- Two of these stand parallel, 78 mm apart between their middles. They hold up one end of a shelf with a vibrating cap track. A strut carries the shelf's other end.
- Datum: the deck's surface; x runs along the track.
- Deck: M6 screws come up from below at x = −80 and 70 mm, and reach 14 mm above the surface.
- Shelf: underside 158 mm above the deck, from x = −58 to 105 mm. M4 screws come down through it at x = 72 and 94 mm.
- Load: about 4 kg on the shelf, shaken at 100 Hz with up to 60 N, mostly along x and about 260 mm above the deck, where the track lies on its vibrator.
- Seen through glass from all sides; wiped down wet.
- 80 a year.

The shaking acts mostly along the track, so the stand is a plate set on edge in that direction, where it is stiffest. It is cut from 10 mm 6061 by laser and needs no folding or welding. The laser leaves its edges a little out of square, and 0.1 mm across the foot would lean the stand 1.6 mm at the shelf. So foot and top are cut 1 mm over size and milled square before they are drilled.

The foot runs from x = −120 to 105 mm. That puts the two M6 screws 150 mm apart, with plate beyond each. At 60 N and 260 mm the tilting moment is 15.6 N m, only 104 N at each screw even if one stand took it all.

The top is flat only from x = 58 to 105 mm, under the two M4 screws. From there the edge slopes down to 87 mm at the foot's far end, since the strut holds that end of the shelf. The screws enter the plate's edges in threads 16 mm deep below and 10 mm above. Ten millimetres of thickness leaves 2 mm beside an M6. The corners are rounded to 3 mm, and the plate is painted because it is on view.

The model, in OpenSCAD:

```openscad
// Track stand. It lies on its side: x as in the brief, y up from the deck, z through its thickness.

$fn = 96;

PITCH = [[3, 0.5], [4, 0.7], [5, 0.8], [6, 1], [8, 1.25], [10, 1.5], [12, 1.75]];  // ISO metric coarse
DRILL_POINT = 118;
BACK = [90, 0, 0];   // turns -z to +y
FORE = [-90, 0, 0];  // turns -z to -y
BAND_Z = 875;
BAND_H = 50;
FRAME_TOP = BAND_Z + BAND_H;
PAD_T = 12;
DECK_T = 15;
SHEATH_T = 1;
DECK_Z = FRAME_TOP + PAD_T;
TOP = DECK_Z + DECK_T + SHEATH_T;  // the working surface
BELT_Z = 1140;
STEP_DOWN = 0.5;  // a bottle steps down from tray to nest, to dead plate, to belt
WORK_Z = BELT_Z + 2 * STEP_DOWN;
BOTTLE_H = 90;
CAP_H = 16;
CAP_WALL = 2;
CAP_LOOSE = 6;
CAP_TOP = WORK_Z + BOTTLE_H + CAP_WALL + CAP_LOOSE;
TRACK_H = 22;
TRACK_DEEP = 10;
TRACK_FLOOR = CAP_TOP - CAP_H;
TRACK_Z = TRACK_FLOOR + TRACK_DEEP - TRACK_H;
VIBRATOR = [140, 56, 88];
TRACK_SHELF_X = [-58, 105];
TRACK_SHELF_T = 12;
TRACK_SHELF_Z = TRACK_Z - VIBRATOR[2] - TRACK_SHELF_T;
STAND_T = 10;
STAND_FEET = [-80, 70];
STAND_SCREWS = [72, 94];
STAND_SLOPE = [[-120, 87], [-85, 108], [58, TRACK_SHELF_Z - TOP]];
eps = 0.01;


// Blind threads, drilled three pitches deeper.
module tap(way, points, m, depth) {
    pitch = lookup(m, PITCH);
    core = (m - pitch) / 2;
    deep = depth + 3 * pitch;
    for (p = points)
        translate(p)
            rotate(way)
                rotate_extrude()
                    polygon([
                        [0, eps],
                        [m / 2, eps],
                        [m / 2, -depth],
                        [core, -depth],
                        [core, -deep],
                        [0, -deep - core / tan(DRILL_POINT / 2)]
                    ]);
}


// A polygon with rounded corners.
module outline(points, radius) {
    offset(r = radius)
        offset(delta = -radius)
            polygon(points);
}


module track_stand() {
    h = TRACK_SHELF_Z - TOP;
    difference() {
        linear_extrude(STAND_T)
            outline(concat(
                [[STAND_SLOPE[0][0], 0]],
                STAND_SLOPE,
                [[TRACK_SHELF_X[1], h], [TRACK_SHELF_X[1], 0]]
            ), 3);
        tap(BACK, [for (x = STAND_FEET) [x, 0, STAND_T / 2]], 6, 16);
        tap(FORE, [for (x = STAND_SCREWS) [x, h, STAND_T / 2]], 4, 10);
    }
}


track_stand();
```
